- A fixed bevel gear at the centre of a turning table. A bevel wheel on the table travels round it and so drives the bale drums.
- Datum: the point where the two axes cross, at 90°.
- Wheel: 32 teeth, module 4, 20° pressure angle, 22 mm face. It must make 0.53 turn per table turn.
- Spindle: upright, 24.9 mm across, with an 8 x 7 x 20 mm key. Above the seat an M20 thread starts 49 mm below the datum.
- Below, the gear rests on a flat washer 72 mm under the datum.
- A ring of bolt heads passes round it, inside edge at 43 mm radius, up to 66 mm below the datum.
- Load: at most 220 Nm on the wheel's shaft. Speed: 20 rpm.
- Greased, outdoors. 300 a year.

The ratio asks for 0.53 × 32 = 17 teeth. Crossed at 90°, they behave like 19 teeth on a spur gear, so they aren't undercut.

At 20 rpm in grease, teeth can stay as cast. I have the gear investment cast in 42CrMo4, then bored, broached, hardened to 45 HRC, ground in the bore and blackened. The tooth gaps are 0.4 mm wider than nominal, to take up casting error.

220 Nm at the wheel's mean radius of 54 mm is 4.1 kN, about 175 MPa at the tooth root by the Lewis formula.

Between its clamping faces the body is 26 mm long, from 72 to 46 mm below the crossing point. The upper face stands 3 mm above the spindle's seat, so a nut and washer clamp the gear and not the spindle's step. It is 75 mm across and passes inside the bolt heads. The 25 mm bore and its keyway leave about 4 mm of steel under the teeth at the small end.

The model, in CadQuery:

```python
"""Pinion."""

from math import acos, atan2, cos, hypot, pi, radians, sin, tan
import cadquery as cq

X = cq.Vector(1, 0, 0)
Z = cq.Vector(0, 0, 1)
MODULE, PINION_TEETH, WHEEL_TEETH, BEVEL_FACE, BEVEL_BACKLASH = 4, 17, 32, 22, 0.8
SEAT_D = 25
KEY_W = 8
KEY_ROOF = 15.8
PINION_BACK = 72
PINION_FACE = 46


def gap_point(r, pitch_radius, backlash):
    """The point at radius r on the flank of a 20 degree involute tooth gap that lies on +x."""
    pressure = radians(20)
    roll = acos(min(1, pitch_radius * cos(pressure) / r))
    angle = (pi * MODULE / 2 + backlash) / 2 / pitch_radius - tan(pressure) + pressure + tan(roll) - roll
    return cq.Vector(r * cos(angle), r * sin(angle), 0)


def tooth_gap(r, backlash):
    """A tooth gap, with its pitch point at the origin."""
    root = r - 1.25 * MODULE
    flank = [gap_point(r + MODULE * k, r, backlash) - X * r for k in (-0.85, -0.4, 0, 0.4, 0.8, 1.1)]
    corner = cq.Vector(root - r, 0.2 * MODULE, 0)
    tip = cq.Vector(2 * MODULE, 0, 0)
    side = cq.Edge.makeSpline(flank)
    half = [
        cq.Edge.makeLine(tip, flank[-1]),
        side,
        cq.Edge.makeTangentArc(flank[0], side.tangentAt(0) * -1, corner),
    ]
    bottom = cq.Edge.makeLine(corner, cq.Vector(root - r, -0.2 * MODULE, 0))
    return cq.Wire.assembleEdges(half + [bottom] + [edge.mirror("XZ") for edge in reversed(half)])


def bevel_blank(teeth, mate, face, back):
    """Straight bevel gear as cast, with the apex of its cones at the origin."""
    cone, slant = atan2(teeth, mate), MODULE * hypot(teeth, mate) / 2
    along, out = cq.Vector(sin(cone), 0, -cos(cone)), cq.Vector(cos(cone), 0, sin(cone))
    tip, small = along * slant + out * MODULE, 1 - BEVEL_FACE / slant
    toe = tip * small - out * ((tip.z * small + face) / out.z)
    plane = cq.Plane(origin=along * slant, xDir=out, normal=along)
    section = tooth_gap(slant * tan(cone), BEVEL_BACKLASH / 2).moved(cq.Location(plane))
    gap = cq.Solid.makeLoft(
        [
            section.transformGeometry(cq.Matrix([[k, 0, 0, 0], [0, k, 0, 0], [0, 0, k, 0]]))
            for k in (0.6, 1.25)
        ],
        True,
    )
    part = (
        cq.Workplane("XZ")
        .polyline([
            (0, -face),
            (toe.x, -face),
            (tip.x * small, tip.z * small),
            (tip.x, tip.z),
            (tip.x, -back),
            (0, -back),
        ])
        .close()
        .revolve(360, (0, 0, 0), (0, 1, 0))
    )
    for i in range(teeth):
        part = part.cut(cq.Workplane(obj=gap.rotate(cq.Vector(0, 0, 0), Z, 360 * i / teeth)))
    return part


bore = cq.Workplane("XY").circle(SEAT_D / 2).extrude(-PINION_BACK)
hub_keyway = cq.Workplane("XY").box(KEY_ROOF, KEY_W, 4 * PINION_BACK, centered=(False, True, True))

result = bevel_blank(PINION_TEETH, WHEEL_TEETH, PINION_FACE, PINION_BACK).cut(bore).cut(hub_keyway)
```
